The front of the toy dinosaur's body is bare and wants a chest piece, put on and taken off by a child with up to 35 N.

It goes on one plug. Take the point where the plug leaves the body as datum: z forward, x across, y up, in mm. The plug is a hexagon of 4.4 across flats with two corners on x, from z 1.0 to 4.6. A flange of 6 × 5.8 fills the space below it. The body's front is flat from y 1.5 down to -3.7 and curves back above and below, and it is 28 wide. From the middle it falls back 1° to each side. The plate must not rock on it.

The neck comes down close above: its lowest front edge runs from z 0.3, y 4.8 to z 4.0, y 6.7, and is 4.2 wide.

Weight in front makes the toy tip on its nose, so save what you can. 100,000 a year.

One plug in the middle can't steady a wide plate, so I give it a bar, 19.2 wide, with a wing at each end. The wings reach back to the flat part of the body's front. It has fallen back 0.15 mm there, so wings that ended at z 0 would let the plate rock about 1° to either side, and it must not. They go on to z -0.2, so that they touch just before the socket's mouth meets the flange.

The bar lies from z 3.6 to 6.5 and stops at y 6.4, just under and ahead of the neck. It is hollow behind, with 1.0 mm left in front, above and below, to save weight.

A stem, 10 wide, runs down from the bar and narrows to its tip at y -8.7, sloping back toward the body. It holds the socket, 3.9 deep, which grips the hexagon on three ribs. A short boss brings the socket's mouth back to the flange at z 1.0. The stem is solid round the socket; there I accept some weight for a firm seat. A shallow vent is cut in its face.

It is ABS, moulded front to back without a slide. The mould parts at the bar's back, z 3.6, and the stem narrows by 1° from there both ways, forward and toward the body. If it tapered forward all the way from its own back at z 2.2, its sides and top behind the bar would catch the rear half of the mould by 0.02 mm.

The part in build123d (millimetres):

```python
"""Chest plate. Origin where the plug leaves the body: Z forward, X across, Y up."""

import math
from functools import cache
from build123d import *

DRAFT, RIB_DRAFT = 1.0, 0.6
WALL = 1.3
GRIP = 0.03  # the kit's push fits are so much tight: 15 to 35 N on or off, so that hands can part them
RIB, RIB_HEIGHT, SOCKET_CORNER = 1.6, 0.06, 0.4  # a socket grips on ribs only, and its round corners stay clear
LEAD = 0.3  # lead-in chamfers
HEX, HEX_LENGTH = 4.4, 3.6  # the kit's hexagon plug, across flats, and its length
BOSS_R = 3.7
COLLAR = 1.0
CHEST_FACE, CHEST_BAR, CHEST_BAR_Y, CHEST_BAR_BACK = 6.5, 9.6, (1.1, 6.4), 3.6
CHEST_STEM, CHEST_STEM_BACK, CHEST_KNEE, CHEST_TIP = 5.0, 2.2, -2.5, (3.3, -8.7)
CHEST_VENT, CHEST_VENT_Y = (3.8, 0.9), -6.2
WING_END = -0.2  # the body's front lies at -0.15 there, and the wings must touch it first
WING_Y, WING_SLOPE = (-1.3, 5.6), [(2.2, WING_END), (4.5, 1.5)]
FRONT_WALL = 1.0
ON_FLOOR = (Align.CENTER, Align.CENTER, Align.MIN)
HANGING = (Align.CENTER, Align.CENTER, Align.MAX)


def level(z):
    return Plane.XY.offset(z)


@cache
def hex_socket(depth=HEX_LENGTH + 0.3):
    """The room of the kit's hexagon socket, from its mouth at z = 0 along -Z, corners on X; every other flat has a rib."""
    with BuildPart() as socket:
        with BuildSketch() as mouth:
            RegularPolygon(HEX / 2 + RIB_HEIGHT, 6, major_radius=False)
            fillet(mouth.vertices(), SOCKET_CORNER)
        extrude(amount=-depth, taper=RIB_DRAFT)
        with PolarLocations(HEX / 2, 3, 30):
            Box(1, RIB, depth, align=HANGING, mode=Mode.SUBTRACT)
        with BuildSketch():
            RegularPolygon((HEX - GRIP) / 2, 6, major_radius=False)
        extrude(amount=-depth, taper=RIB_DRAFT)
        with BuildSketch():
            RegularPolygon(HEX / 2 + LEAD, 6, major_radius=False)
        extrude(amount=-2 * LEAD, taper=45)
    return socket.part


@cache
def post(at, radius, root_z, tip_z, draft=RIB_DRAFT):
    """A drafted round post with that radius at its tip."""
    radii = (radius + abs(tip_z - root_z) * math.tan(math.radians(draft)), radius)
    with BuildPart() as cone:
        with Locations((*at, min(root_z, tip_z))):
            Cone(*(radii if tip_z > root_z else radii[::-1]), abs(tip_z - root_z), align=ON_FLOOR)
    return cone.part


tip_half, tip_y = CHEST_TIP
with BuildPart() as chest:
    with BuildSketch(level(CHEST_BAR_BACK)):  # wings that steady it on the body
        with Locations((0, sum(WING_Y) / 2)):
            with GridLocations(2 * (CHEST_BAR - 0.2) - WALL, 0, 2, 1):
                Rectangle(WALL, WING_Y[1] - WING_Y[0])
    extrude(amount=WING_END - CHEST_BAR_BACK, taper=DRAFT)
    with BuildSketch(Plane.YZ):
        Polygon(*WING_SLOPE, (WING_Y[1], CHEST_BAR_BACK), (WING_Y[1], WING_END), align=None)
    extrude(amount=CHEST_BAR, both=True, mode=Mode.SUBTRACT)
    with BuildSketch(level(CHEST_BAR_BACK)):
        with Locations((0, sum(CHEST_BAR_Y) / 2)):
            RectangleRounded(2 * CHEST_BAR, CHEST_BAR_Y[1] - CHEST_BAR_Y[0], 0.9)
    extrude(amount=CHEST_FACE - CHEST_BAR_BACK, taper=DRAFT)
    fillet(chest.edges().group_by(Axis.Z)[-1], 0.6)
    with BuildSketch(level(CHEST_BAR_BACK)) as stem:  # widest where the mould parts
        Polygon((CHEST_STEM, 4.4), (-CHEST_STEM, 4.4), (-CHEST_STEM, CHEST_KNEE), (-tip_half, tip_y), (tip_half, tip_y), (CHEST_STEM, CHEST_KNEE), align=None)
        fillet(stem.vertices().group_by(Axis.Y)[0], 1.5)
    extrude(amount=CHEST_FACE - CHEST_BAR_BACK, taper=DRAFT)
    extrude(stem.sketch, CHEST_STEM_BACK - CHEST_BAR_BACK, taper=DRAFT)
    with BuildSketch(Plane.YZ):  # the stem slopes back to its tip
        Polygon((CHEST_KNEE, CHEST_FACE), (tip_y - 0.1, CHEST_STEM_BACK + 1.0), (tip_y - 0.1, CHEST_FACE), align=None)
    extrude(amount=CHEST_BAR, both=True, mode=Mode.SUBTRACT)
    with BuildSketch(level(CHEST_FACE)):
        with Locations((0, CHEST_VENT_Y)):
            Rectangle(*CHEST_VENT)
    extrude(amount=CHEST_STEM_BACK + 1.8 - CHEST_FACE, mode=Mode.SUBTRACT)
    with BuildSketch(level(CHEST_BAR_BACK)):  # the bar is hollow behind, each side of the stem
        with Locations((0, sum(CHEST_BAR_Y) / 2)):
            with GridLocations(CHEST_BAR + CHEST_STEM - WALL - 0.2, 0, 2, 1):
                Rectangle(CHEST_BAR - CHEST_STEM - WALL - 0.4, CHEST_BAR_Y[1] - CHEST_BAR_Y[0] - 2 * FRONT_WALL)
    extrude(amount=CHEST_FACE - CHEST_BAR_BACK - FRONT_WALL, taper=DRAFT, mode=Mode.SUBTRACT)
    add(post((0, 0), BOSS_R, CHEST_STEM_BACK, COLLAR, DRAFT))
    with Locations(Pos(0, 0, COLLAR) * Rot(180, 0, 0)):
        add(hex_socket(), mode=Mode.SUBTRACT)

result = chest.part
```
